Subject: shaft for an 80 mm servo motor, 30,000 a year

All positions are from the motor's flange face, rearward.

- **Coupling:** clamps a plain Ø14 h6 end, 30 mm long, ahead of the face, and is drawn on by an M5 centre thread.
- **Front bearing:** 20 × 37 × 9, from 2 to 11 mm; inner ring Ø25.4 outside.
- **Rotor cores:** Ø19 bore, from 23 to 83 mm, fitted hot from the rear. A balance ring with a Ø19.1 bore, 3.04 mm thick, lies against each end.
- **Rear bearing:** 12 × 32 × 10, from 99 to 109 mm; inner ring Ø18.4 outside. A spring pushes it forward with 90 N, which the shaft passes to the front bearing.
- **Encoder hub:** Ø8 bore, 8 mm deep, seated on the shaft's end at 124 mm. Its M3 screw reaches 6 mm in.

A belt pulls with 300 N at the middle of the coupling end, or a coupling pushes or pulls with 80 N. Peak torque is 5.7 N·m, top speed 4,500 rpm.

The neighbours set most diameters, so the first check is strength. Stress is highest where the Ø14 end meets the body: 300 N × 15 mm / 269 mm³ = 17 MPa in bending, plus 5,700 / 539 = 11 MPa of shear. Plain C45 carries that easily without hardening.

The shaft is turned from bar, 154 mm long, and tapped at both ends. Its seats are ground between centres, so they share one axis. Both countersinks are 60° to match the grinding centres, which would bear only on the edge where the thread starts if the countersinks were 90°. With mouths of Ø7 and Ø4, the cones are 1.7 and 0.9 mm deep down to the thread's diameter.

The largest diameter is a Ø23 collar from 11 to 19.96 mm. Its front face meets only the front bearing's inner ring, and its rear face stops the first balance ring. Behind it the diameters fall to 19.03, 16, 12.01 and 7.99 mm, so each piece slides freely up to its own seat.

The cores get 0.03 mm of interference and the bearings a nominal 0.01 mm. The Ø16 step ends at 99 mm as the rear bearing's shoulder, which takes the spring's push. The hub has 0.01 mm of play, to go on by hand.

CAD program (FreeCAD, mm):

```python
"""Shaft."""

from math import radians, tan
import FreeCAD as App
import Part
from FreeCAD import Vector

PITCH = {2: 0.4, 3: 0.5, 4: 0.7, 5: 0.8}
FRONT_BEARING, FRONT_AT = (20, 37, 9), 2  # 6904
REAR_BEARING, REAR_AT = (12, 32, 10), 99  # 6201
SHAFT_D, SHAFT_OUT, SHAFT_TAP, CENTRE_D = 14, 30, (5, 12.5), 7  # M5 centre thread
COLLAR_D, CORE_SEAT_D, STEP_D, STUB_D, SHAFT_END, STUB_TAP, STUB_CENTRE_D = 23, 19, 16, 8, 124, (3, 7.5), 4
BEARING_FIT = 0.01
CORE_FIT = 0.03
STACK_AT = 23
STACK_L = 60
BALANCE_RING = (19.1, 38, 3.04)
HUB_PLAY = 0.01
STACK_END = STACK_AT + STACK_L
COLLAR_END = STACK_AT - BALANCE_RING[2]
FRONT_END = FRONT_AT + FRONT_BEARING[2]
REAR_END = REAR_AT + REAR_BEARING[2]
SHAFT_STEPS = [(SHAFT_D, -SHAFT_OUT, 0), (FRONT_BEARING[0] + BEARING_FIT, 0, FRONT_END), (COLLAR_D, FRONT_END, COLLAR_END),
               (CORE_SEAT_D + CORE_FIT, COLLAR_END, STACK_END + 4), (STEP_D, STACK_END + 4, REAR_AT),
               (REAR_BEARING[0] + BEARING_FIT, REAR_AT, REAR_END + 1), (STUB_D - HUB_PLAY, REAR_END + 1, SHAFT_END)]  # diameter, from, to
SHAFT_CHAMFER = 0.5


def tapped(d, depth, mouth=0):
    """A blind tapped hole from z = 0 down, with its 60 degree countersink for a grinding centre, and its drill point."""
    core, drilled, top = (d - PITCH[d]) / 2, depth + 3 * PITCH[d], (mouth or d + 0.3) / 2
    points = [(0, 0), (top, 0), (d / 2, (d / 2 - top) / tan(radians(30))), (d / 2, -depth), (core, -depth), (core, -drilled),
              (0, -drilled - core / tan(radians(70))), (0, 0)]
    profile = Part.Face(Part.makePolygon([Vector(x, 0, z) for x, z in points]))
    return profile.revolve(Vector(0, 0, 0), Vector(0, 0, 1), 360)


steps = [Part.makeCylinder(d / 2, end - start, Vector(0, 0, start)) for d, start, end in SHAFT_STEPS]
shaft = steps[0].multiFuse(steps[1:]).removeSplitter()

# the larger circle at each shoulder and end, but not at the collar
edges = []
for z in [start for d, start, end in SHAFT_STEPS] + [SHAFT_END]:
    if not FRONT_END - 1 < z < STACK_AT + 1:
        circles = [e for e in shaft.Edges if isinstance(e.Curve, Part.Circle) and abs(e.CenterOfMass.z - z) < 1e-4]
        edges.append(max(circles, key=lambda e: e.Curve.Radius))
shaft = shaft.makeChamfer(SHAFT_CHAMFER, edges)

shaft_hole = tapped(*SHAFT_TAP, CENTRE_D)
shaft_hole.Placement = App.Placement(Vector(0, 0, -SHAFT_OUT), App.Rotation(Vector(1, 0, 0), 180))
stub_hole = tapped(*STUB_TAP, STUB_CENTRE_D)
stub_hole.Placement = App.Placement(Vector(0, 0, SHAFT_END), App.Rotation())

result = shaft.cut(shaft_hole).cut(stub_hole)
Part.show(result)
```
